This is the pivot of a pair of hand-held wire cutters. It joins two steel levers, one of which must swing 18° on it while the other holds it fast. Heights are from the plane where the levers touch.

- Swinging lever, above: hole of 7.5 mm up to 2.7 mm, its upper rim chamfered 0.2 mm; then a 10 mm recess up to the outer face at 4 mm.
- Fixed lever, below: hole of 5.5 mm, chamfered 0.2 mm at the top, with a 90° countersink that opens to 8.5 mm at the outer face, 4 mm down.
- Both levers are hardened before assembly.
- Load: 1,830 N across the axis at a full squeeze.
- Play in the swinging lever: at most 0.1 mm across and 0.05 mm along, but never clamped.
- Ends level with the outer faces within 0.1 mm.
- Needed: 100,000 a year.

Setting a plain rivet would squeeze both levers together, and the joint would bind. I step the shank instead. Its 7.47 mm part stands on the fixed lever's face and reaches up 2.72 mm, through a web of 2.7 mm. That leaves 0.02 mm along and 0.03 mm across, as long as the tail is set with too little force to upset the shank: shortened by 0.02 mm, it would clamp the swinging lever.

The tail has to flow into the countersink, so the steel is soft: C10C, cold headed from wire. Heading alone can't hold such play, so the shank, its shoulder and the underside of the head are ground. The tail is then spun level with the face.

The head is 9.8 mm across, 0.1 mm a side clear of its recess. Radii of 0.2 mm at the two inside corners lie in the holes' chamfers. The 5.5 mm tail is the weakest section, and 1,830 / 23.8 = 77 N/mm² in shear is modest even for this steel.

The model, in CadQuery:

```python
"""Rivet. As set: the tail fills the countersink."""

import cadquery as cq

JOINT_T = 8
HEAD_D = 10
HEAD_DEPTH = 1.3
BORE_D = 7.5
RECESS_FLOOR = JOINT_T / 2 - HEAD_DEPTH
TAIL_D, TAIL_SINK_D = 5.5, 8.5
PLAY, END_PLAY, HEAD_GAP, RIVET_FILLET = 0.03, 0.02, 0.2, 0.2

head, shank, top = (HEAD_D - HEAD_GAP) / 2, (BORE_D - PLAY) / 2, JOINT_T / 2
under = RECESS_FLOOR + END_PLAY
tail, sink, bottom = TAIL_D / 2, TAIL_SINK_D / 2, -JOINT_T / 2

# Half section with the shoulder at z = 0
rivet = (
    cq.Workplane("XZ")
    .polyline([
        (0, bottom), (sink, bottom), (tail, bottom + sink - tail), (tail, 0),
        (shank, 0), (shank, under), (head, under), (head, top), (0, top),
    ])
    .close()
    .revolve(360, (0, 0), (0, 1))
)

# Both edges under the head, and the tail's corner at the shoulder
rivet = (
    rivet.edges("%CIRCLE")
    .filter(
        lambda e: abs(e.Center().z - under) < 0.01
        or (abs(e.Center().z) < 0.01 and e.radius() < shank - 0.01)
    )
    .fillet(RIVET_FILLET)
)

result = rivet
```
